A robot column stands on a welded base, and this part is the seat between them. Take the column's axis as datum, x along the base.

Below is a 10 mm steel deck that must not be drilled here. Above is the column's foot plate, 20 mm thick, with eight 14.5 mm holes at x = ±22 and ±100, y = ±128, for M12 x 40 screws on 2.5 mm washers. The arm puts up to 1,530 N m on the joint, in any direction, reversing with every pick. The column must come off for transport. A sheet cover leaves room to x = 124 and y = ±158. Dry indoor use, 100 a year.

The deck is too thin to hold M12 threads and may not be pierced, so the pad has to supply the thread depth. I make it 20 mm thick in S235, welded to the deck. The screws reach 40 - 2.5 - 20 = 17.5 mm into it, about one and a half diameters, and stop 2.5 mm above the deck.

A moment along the base puts 1,530,000 x 100 / 41,936 = 3.6 kN on each outer screw, and one across it 1.5 kN. In the worst direction between them that makes √(3.6² + 1.5²) = 3.9 kN, light for M12.

The outline is 244 x 300 mm with 10 mm corners. That leaves 22 mm from each outer screw to the edge and clears the cover, but by only 2 mm at x = 122, which is too little for a weld bead. So that edge stays bare, and the other three get a 6 mm fillet, which at the sides ends at y = ±156, 2 mm short of the cover. The two welds along x alone would carry the moment at 1,530,000 / (2 x 4.2 x 224² / 6) = 22 N/mm². As the moment reverses with every pick, fatigue decides, and a fillet weld's throat lasts only under a swing of about 26 N/mm². So the pad must be clamped flat to the deck for welding: where it is pushed down it then bears on the deck, and the welds swing by 22 and not by 44. The third weld is in reserve. It is laser-cut, and the eight threads are cut after welding, so heat cannot pull them out of place. The deck closes the holes below, so that takes a bottoming tap.

The part in build123d (millimetres):

```python
"""Column pad."""

from collections import namedtuple
from build123d import *

COLUMN_PLATE_T = 20
COLUMN_PLATE = (244, 300)
PITCH = {3: 0.5, 4: 0.7, 5: 0.8, 6: 1, 8: 1.25, 10: 1.5, 12: 1.75, 20: 2.5}
CLEAR = {3: 3.4, 4: 4.5, 5: 5.5, 6: 6.6, 8: 9, 12: 13.5}
HEAD = {3: 5.5, 4: 7, 5: 8.5, 6: 10, 8: 13, 12: 18}
FLIP = Rot(180, 0, 0)
Holes = namedtuple("Holes", "kind size depth places sink pitch", defaults=(0, None))


def on_grid(xs, ys, z=0, below=False):
    return [Pos(x, y, z) * (FLIP if below else Location()) for x in xs for y in ys]


def both(size):
    return -size, size


def core_size(holes):
    return round(holes.size - (holes.pitch or PITCH[holes.size]) + 0.01, 1)


def corners(profile):
    """Rows of (diameter, z) or (diameter, z, chamfer) as (radius, z) points."""
    points = [Vector(row[0] / 2, row[1]) for row in profile]
    out = []
    for k, (row, p) in enumerate(zip(profile, points)):
        beside = (points[k - 1], points[(k + 1) % len(points)])
        out += [p + (q - p).normalized() * row[2] for q in beside] if len(row) > 2 else [p]
    return [(p.X, p.Y) for p in out]


def section_of(profile):
    """Half the section of a round piece, in the XZ plane."""
    return Face(Wire.make_polygon([(r, 0, z) for r, z in corners(profile)]))


def hole_profile(h):
    if h.kind == "tap":
        end = h.depth + 3 * PITCH[h.size]
        return [(0, 0.5), (h.size, 0.5), (h.size, -h.depth), (core_size(h), -h.depth), (core_size(h), -end), (0, -end - 0.3 * core_size(h))]
    if h.kind == "dowel":
        return [(0, 0.5), (h.size, 0.5), (h.size, -h.depth), (h.size - 0.25, -h.depth), (h.size - 0.25, -h.depth - 0.5), (0, -h.depth - 0.5 - 0.3 * h.size)]
    if h.kind == "pin":
        return [(0, 0.5), (h.size, 0.5), (h.size, -h.depth), (h.size - 0.25, -h.depth), (0, -h.depth - 0.3 * (h.size - 0.25))]
    if h.kind == "sunk":
        mouth = 2.24 * h.size + 2 * h.sink
        return [(0, 1), (mouth + 2, 1), (CLEAR[h.size], (CLEAR[h.size] - mouth) / 2), (CLEAR[h.size], -h.depth), (0, -h.depth)]
    if h.kind == "bored":
        return [(0, 0), (HEAD[h.size] + 1, 0), (HEAD[h.size] + 1, -h.sink), (CLEAR[h.size], -h.sink), (CLEAR[h.size], -h.depth), (0, -h.depth)]
    return [(0, 0.5), (h.size, 0.5), (h.size, -h.depth), (0, -h.depth)]


def drill(*patterns):
    """Cuts each pattern of holes from the piece that is being built."""
    for h in patterns:
        with Locations(*h.places):
            add(Solid.revolve(section_of(hole_profile(h)), 360, Axis.Z), mode=Mode.SUBTRACT)


COLUMN_BOLTS = ((-100, -22, 22, 100), both(128))
PAD_HOLES = Holes("thread", 12, COLUMN_PLATE_T, on_grid(*COLUMN_BOLTS, COLUMN_PLATE_T))
holes = PAD_HOLES

with BuildPart() as plate:
    with BuildSketch():
        RectangleRounded(*COLUMN_PLATE, 10)
    extrude(amount=COLUMN_PLATE_T)
    drill(holes)

result = plate.part
```
